This is the body of a flail rotor that runs at 3,400 rpm in bearings 0.6 m apart and passes 15 N m. Lengths are from its middle. At each end it receives a disc of 82.9 mm diameter, whose inner face sits at 254 mm, and surrounds a shaft flange that reaches 276 mm; the chassis plates stand at 285 mm. Twelve pairs of swinging knives, 45 mm apart along the axis, hang on pins at 64 mm radius, and their inner ends sweep down to 48 mm. Each pair has two 5 mm lugs, 9.3 mm apart, with a 5 × 5 mm locating tab 2.5 mm long. A pair pulls outward with about 2 kN, so the pairs must balance each other. 300 rotors are built a year.

Room under the knives sets the diameter: an 88.9 mm tube leaves 3.5 mm to their inner ends. With a 4 mm wall it is very stiff. Even one unmatched 2 kN pull at mid-span gives 2,000 × 0.6 / 4 = 300 N m and 14 MPa. S355 tube is common in this size and welds well.

The tube is faced to 552 mm and counterbored to 83 mm at both ends. The shoulder at 254 mm places each disc, and 2.95 mm of wall remains around it.

The lugs' places are drilled as 24 holes of 7.3 mm, which just pass the 7.07 mm diagonal of a tab. That gives every lug its place for welding without measuring. A tab can still turn in its round hole, so a bolt through a 9.3 mm spacer must hold the two lugs of each pair square and parallel while they are welded. The pairs stand in three rows, 120° apart. Each row has four pairs whose average position is the tube's middle, so neither a net pull nor a rocking couple remains.

The part in build123d (millimetres):

```python
"""Rotor tube."""

from math import acos, atan2, cos, degrees, radians, sin, tan
from build123d import *

RIGHT, LEFT = -1, 1
SIDES = (RIGHT, LEFT)
PLATE = 5


def toward(point, length, angle):
    return point[0] + length * cos(radians(angle)), point[1] + length * sin(radians(angle))


def heading(a, b):
    return degrees(atan2(b[1] - a[1], b[0] - a[0]))


ROTOR_TUBE = (88.9, 4)
ROTOR_HALF = 276
ROTOR_DISC = 12
DISC_FACE = 266
DISC_SEAT = 83
KNIFE_PITCH = 45
KNIFE_ROWS = (0, 1, 2, 0, 2, 1, 2, 1, 0, 1, 2, 0)
BUSH_L = 9
FORK = BUSH_L + 0.3  # between the bare faces of two lugs
LUG_HOLE = 7.3
LUG_HOLES = [(30 + 120 * row, (k - (len(KNIFE_ROWS) - 1) / 2) * KNIFE_PITCH) for k, row in enumerate(KNIFE_ROWS)]  # angle and place of each pair
TUBE_END = [(ROTOR_TUBE[0] / 2 - ROTOR_TUBE[1], DISC_FACE - ROTOR_DISC), (DISC_SEAT / 2, DISC_FACE - ROTOR_DISC), (DISC_SEAT / 2, ROTOR_HALF, 0.5), (ROTOR_TUBE[0] / 2, ROTOR_HALF)]
ROTOR_TUBE_SECTION = TUBE_END + [(r, -z, *more) for r, z, *more in TUBE_END[::-1]]


def outline(points):
    """A face from corners (x, y) or (x, y, radius)."""
    edges, ends = [], []
    for k, corner in enumerate(points):
        p, before, after = (Vector(*q[:2]) for q in (corner, points[k - 1], points[(k + 1) % len(points)]))
        a = b = p
        if len(corner) > 2 and corner[2]:
            u, v = (before - p).normalized(), (after - p).normalized()
            half = acos(u.dot(v)) / 2
            a, b = p + u * corner[2] / tan(half), p + v * corner[2] / tan(half)
            edges.append(Edge.make_three_point_arc(a, p + (u + v).normalized() * corner[2] * (1 / sin(half) - 1), b))
        ends.append((a, b))
    edges += [Edge.make_line(b, a) for (_, b), (a, _) in zip(ends, ends[1:] + ends[:1]) if (a - b).length > 1e-6]
    face = Face(Wire(edges))
    return face if face.normal_at().Z > 0 else -face


def chamfered(points):
    """A turned section's corners (radius, z) or (radius, z, chamfer), with the chamfers drawn out."""
    corners = []
    for k, p in enumerate(points):
        corners += [toward(p, p[2], heading(p, q)) for q in (points[k - 1], points[(k + 1) % len(points)])] if len(p) > 2 else [p]
    return corners


def turned(points):
    return Plane.XZ * outline(chamfered(points))


def lug_holes():
    """Where the lugs' tabs stand in the rotor tube: angle and height."""
    return [(angle, z + side * (FORK + PLATE) / 2) for angle, z in LUG_HOLES for side in SIDES]


with BuildPart() as part:
    revolve(turned(ROTOR_TUBE_SECTION), Axis.Z)
    with Locations([Rot(0, 0, angle) * Pos(ROTOR_TUBE[0] / 2, 0, z) * Rot(0, 90, 0) for angle, z in lug_holes()]):
        Hole(LUG_HOLE / 2, ROTOR_TUBE[1] + 2)

result = part.part
```
